A drone's battery is wired on the bench and then slid into its case as one unit. This part stands across the end of the cells and carries their protection board.

Datum: the middle of the face toward the cells; z points away from them.
- Case bore: 90.4 mm wide, 157.4 mm high, with corners of 3.2 mm radius.
- Two foam pads press on the datum face, across its width, from 51 to 76 mm above and below the middle.
- The case's end cap presses on the rim at z 3.5.
- Board: 68 × 128 × 2 mm, its underside at z 12.5, with 3.2 mm holes at ±29 across and ±59 up.
- Leads to pass: 9 mm at ±16 across, 36.5 up; 3 mm at 11.5 below the middle.
- Load: 3.55 kg of cells when the battery stands on its end (35 N), and the hand's push and pull on the board's plug.
- It must insulate. 50 a year.

The part needs insulation, tall bosses and a large opening, so I print it in PA12.

The plate is 89.8 × 156.8 mm, 0.3 mm clear of the bore on every side, and 3.5 mm thick, so that the cap clamps its rim. The window is 50 × 96 mm. It passes all three leads and ends 3 mm short of the foam pads, which keep full support.

Four 8 mm bosses bring the board to z 12.5. Their 2.3 mm pilot holes are 10 mm deep, for tapping screws. The window leaves only 20 mm of plate on each side, which would flex when the plug is pushed. So a rib 4 mm wide joins the bosses on each side and makes the section 12 mm deep there. The ribs end 0.5 mm under the board, so only the bosses touch it.

The model, in CadQuery:

```python
"""Bulkhead. Carries the protection board on the cells' end, so that all is wired before it goes into the case.

Drawn in its place in the battery: the brief's datum lies at (0, 90.5, 81.5), and its z is y here.
"""

import cadquery as cq

TAPPING_PILOT = 2.3
PACK_W = 96
PACK_L = 244
PACK_H = 163
PACK_EDGE = 6
PACK_WAIST = 1.2
PACK_WALL = 1.6
PACK_NOSE = 10.5
CELL_L = 196
CUSHION_T = 3
BULKHEAD_T = 3.5
CELL_Y = PACK_NOSE + CUSHION_T + (CELL_L - PACK_L) / 2
BULKHEAD_Y, BULKHEAD_WINDOW, BULKHEAD_RIB = CELL_Y + CELL_L / 2 + CUSHION_T, (50, 96), (4, 8.5)
GUARD_Y = 103
GUARD_SCREWS = [(x, y) for x in (-29, 29) for y in (-59, 59)]


def pack_plane(y):
    """Across a pack at y, looking from the rear, with the origin at half its height."""
    return cq.Workplane(cq.Plane(origin=(0, y, PACK_H / 2), xDir=(-1, 0, 0), normal=(0, 1, 0)))


def pack_outline(inset):
    return (
        cq.Sketch()
        .rect(PACK_W - 2 * inset, PACK_H - 2 * inset)
        .vertices()
        .fillet(max(PACK_EDGE - inset, 1))
        .reset()
    )


PACK_INSET = PACK_WAIST + PACK_WALL

window = (
    pack_plane(BULKHEAD_Y)
    .rect(*BULKHEAD_WINDOW)
    .extrude(BULKHEAD_T)
    .edges("|Y")
    .fillet(8)
)

# a rib on each side of the window, from boss to boss
ribs = (
    pack_plane(BULKHEAD_Y + BULKHEAD_T)
    .pushPoints([(-GUARD_SCREWS[-1][0], 0), (GUARD_SCREWS[-1][0], 0)])
    .rect(BULKHEAD_RIB[0], 2 * GUARD_SCREWS[-1][1])
    .extrude(BULKHEAD_RIB[1])
)

bosses = (
    pack_plane(GUARD_Y)
    .pushPoints(GUARD_SCREWS)
    .circle(4)
    .extrude(-(GUARD_Y - BULKHEAD_Y))
)

pilots = (
    pack_plane(GUARD_Y)
    .pushPoints(GUARD_SCREWS)
    .circle(TAPPING_PILOT / 2)
    .extrude(-10)
)

bulkhead = (
    pack_plane(BULKHEAD_Y)
    .placeSketch(pack_outline(PACK_INSET + 0.3))
    .extrude(BULKHEAD_T)
    .cut(window)
    .union(ribs)
    .union(bosses)
    .cut(pilots)
)

result = bulkhead
```
